A rubber bushing in a skateboard truck stands on an aluminium boss, and this washer goes between them to stop the rubber spreading. Heights are from the boss's face.

The face is flat but only about 17 mm wide, so the washer will overhang it at the sides. A 9.5 mm kingpin rises through the middle. The bushing is 24.1 mm across at its foot, with a 1.8 mm rounded edge, and widens slowly upward. The swinging beam above comes down to about 5 mm at full lean, so stay under that.

Leaning presses the rubber hard on one side, by an estimated 1 kN, and a landing adds 300 N. Expect water and road grit. The truck has one, so 60,000 a year.

The rubber has to be held round its foot without being cut, which calls for a shallow cup with a generous bend. At this volume it is blanked and drawn from strip, in drawing steel DC01, then tumbled and zinc plated.

The strip is 1.21 mm thick. The cup is 28.6 mm across and 4.2 mm high, so it stays below the 5 mm limit. Its rim leans out 8°. Inside, the cup leaves about 0.6 mm round the bushing at the floor and 1 mm at the rim, so the rubber can bulge a little before it is confined.

The inside bend has a 2.5 mm radius, easy to draw and clear of the bushing's rounded edge. The hole is 10 mm, a loose fit on the kingpin, and lies in the flat floor where drawing doesn't distort it.

The part in CadQuery (millimetres):

```python
"""Lower cup washer."""

from math import cos, radians, sin, tan
import cadquery as cq

LOWER_STRIP = 1.21
WASHER_BEND = 2.5
WASHER_HOLE = 10
LOWER_WASHER = (28.6, 4.2, 8, LOWER_STRIP)  # diameter, height, the rim's angle from the axis, thickness


def cup_faces(d, height, flare, strip):
    """A cup washer's outer and inner face, each as its corner and its rim (r, z)."""
    a = radians(flare)
    rim = (d / 2, height - strip * sin(a))
    corner = (rim[0] - rim[1] * tan(a), 0)
    inner_corner = (corner[0] - strip * tan(radians(45 - flare / 2)), strip)
    inner_rim = (rim[0] - strip * cos(a), rim[1] + strip * sin(a))
    return (corner, rim), (inner_corner, inner_rim)


sizes = LOWER_WASHER

(outer, inner), strip = cup_faces(*sizes), sizes[-1]
washer = (
    cq.Workplane("XZ")
    .polyline([
        (0, 0),
        *outer,
        (outer[1][0], inner[1][1]),  # the trimmed rim
        inner[1],
        inner[0],
        (0, strip),
    ])
    .close()
    .revolve(360, (0, 0, 0), (0, 1, 0))
)
washer = washer.edges("<Z").fillet(WASHER_BEND + strip)
washer = washer.edges(cq.selectors.NearestToPointSelector((0, 0, strip))).fillet(WASHER_BEND)
washer = washer.faces("<Z").workplane(origin=(0, 0, 0)).hole(WASHER_HOLE)

result = washer
```
